A lancing pen needs a carrier that grips a disposable lancet and flies forward with it. The lancet measures 6.0 to 6.35 mm across four ribs, with a body 20.7 mm long; fingers pull it out with 2 to 8 N, and about 8 mm should stand out for them. The datum is the front of a guide bore, 3.2 mm across with a flat 1.25 mm from its axis, 12 mm long. At rest the carrier stops against the datum and the lancet's rear face lies 1 mm ahead of it. For the first 4.4 mm ahead the room is 7.4 mm across, and beyond that at least 8.2 mm.

A return spring, 4.4 mm across in 0.3 mm wire, fills the 14 mm behind the guide and must push the carrier back. The guide piece ends 18 mm behind the datum, with a pocket 4.8 mm across for the spring; behind it the room is 7 mm across. A striker hits the carrier's end 28.1 mm behind the datum. The carrier travels 8 mm, and must resist the twist that removes the lancet's cover. Needed: 100,000 a year.

Jaws that may hold a lancet for days must not creep, which rules out plastic. The holder is turned from phosphor bronze, slit with a saw and nickel plated.

The socket is 6.9 mm outside, 0.25 mm clear in the tight part of its room, and 12.5 mm deep, so 8.2 mm of lancet stands out. Two crossed slits, 0.4 mm wide, make four jaws. They also part the 1 mm floor, so that it springs with them. A 5.6 mm bead near the mouth is 0.4 mm smaller than the thinnest lancet, so every size is gripped. The wall behind it is only 0.25 mm. With 0.35 mm I estimate 3 to 6 N, but up to 11 N for a thick lancet whose ribs lie on the slits, which misses the 8 N limit by 3 N. With the thinner wall the jaws' stiffness falls about in proportion, which gives 2.1 to 7.9 N. The margins are thin and the friction against the twist falls too, so the first samples need a pull and a twist with the thinnest and the thickest lancet.

The stem is 3.15 mm, with 0.05 mm of play, and its flat keeps the holder from turning; the lancet itself is held against the twist only by the jaws' friction. A groove 26 mm behind the socket holds an E-clip, which takes the spring and ends the travel at the guide piece. Behind the groove about 1.5 mm is left for the striker to hit.

CAD program (CadQuery, mm):

```python
"""Holder. A collet: four jaws press their bead on the lancet's ribs. The slits part the floor too, so that it springs with them.

The solid's x runs back from the socket's mouth; at rest the datum, the guide's front, is at x = 13.5.
LANCET_X to HOLDER_END are places in the pen, counted from its front face.
"""

import math
import cadquery as cq

BODY_D = 10
EDGE = 0.2
LANCET_L = 20.7
NEEDLE_L = 3.2
HOLDER_TRAVEL = 8
DEEPEST = 2.5
SOCKET_D, SOCKET_L, SOCKET_FLOOR, MOUTH_D, MOUTH_BORE, SLIT_W = 6.9, 13.5, 1, 6.9, 6.5, 0.4  # a wall of 0.25 keeps the pull under 8 N
SOCKET_BORE, BEAD_D, BEAD_L, BEAD_RAMP = 6.4, 5.6, 0.5, 1.2
GUIDE_D = 3.2
GUIDE_L = 12
GUIDE_FLAT = 1.25
GUIDE_PLAY = 0.05
ANVIL_L = 1.5
HOLDER_CLIP_GROOVE, HOLDER_CLIP_THICKNESS = 2.3, 0.6
HOLDER_GROOVE_W = 0.65
REBOUND_SPRING_FITTED = 14  # 0.7 N at rest, 1.3 N in the skin
LANCET_X = HOLDER_TRAVEL - DEEPEST + NEEDLE_L
GUIDE_X = LANCET_X + LANCET_L + SOCKET_FLOOR
HOLDER_X = GUIDE_X - SOCKET_L
HOLDER_CLIP_X = GUIDE_X + GUIDE_L + REBOUND_SPRING_FITTED
HOLDER_END = HOLDER_CLIP_X + HOLDER_CLIP_THICKNESS + ANVIL_L
HOLDER_GROOVE_AT, HOLDER_L = HOLDER_CLIP_X - HOLDER_X, HOLDER_END - HOLDER_X
HOLDER_STEM_D, HOLDER_FLAT = GUIDE_D - GUIDE_PLAY, GUIDE_FLAT - GUIDE_PLAY / 2
BEAD_END = 2 * BEAD_RAMP + BEAD_L
SOCKET_OUTSIDE = [(0, MOUTH_D), (BEAD_END, SOCKET_D), (SOCKET_L - EDGE, SOCKET_D), (SOCKET_L, SOCKET_D - 2 * EDGE)]
SOCKET_INSIDE = [(0, MOUTH_BORE), (BEAD_RAMP, BEAD_D), (BEAD_RAMP + BEAD_L, BEAD_D), (BEAD_END, SOCKET_BORE), (SOCKET_L - SOCKET_FLOOR, SOCKET_BORE)]


def half_section(*rows):
    """The area between the axis and an outline, to be revolved."""
    points = [(rows[0][0], 0), *[(x, d / 2) for x, d in rows], (rows[-1][0], 0)]
    return cq.Workplane("XY").polyline(points).close()


def flatted(plane, d, flat):
    """A round section with one flat, at that distance from its centre."""
    half_width = math.sqrt((d / 2) ** 2 - flat**2)
    return plane.moveTo(-half_width, flat).threePointArc((0, -d / 2), (half_width, flat)).close()


holder = half_section(*SOCKET_OUTSIDE).revolve(360, (0, 0, 0), (1, 0, 0))
holder = holder.cut(half_section(*SOCKET_INSIDE).revolve(360, (0, 0, 0), (1, 0, 0)))

for width, height in ((BODY_D, SLIT_W), (SLIT_W, BODY_D)):
    holder = holder.cut(cq.Workplane("YZ").rect(width, height).extrude(SOCKET_L))

stem = flatted(cq.Workplane("YZ", origin=(SOCKET_L, 0, 0)), HOLDER_STEM_D, HOLDER_FLAT).extrude(HOLDER_L - SOCKET_L)
groove = (
    cq.Workplane("XY")
    .moveTo(HOLDER_GROOVE_AT, HOLDER_CLIP_GROOVE / 2)
    .rect(HOLDER_GROOVE_W, GUIDE_D, centered=False)
    .revolve(360, (0, 0, 0), (1, 0, 0))
)

result = holder.union(stem).cut(groove)
```
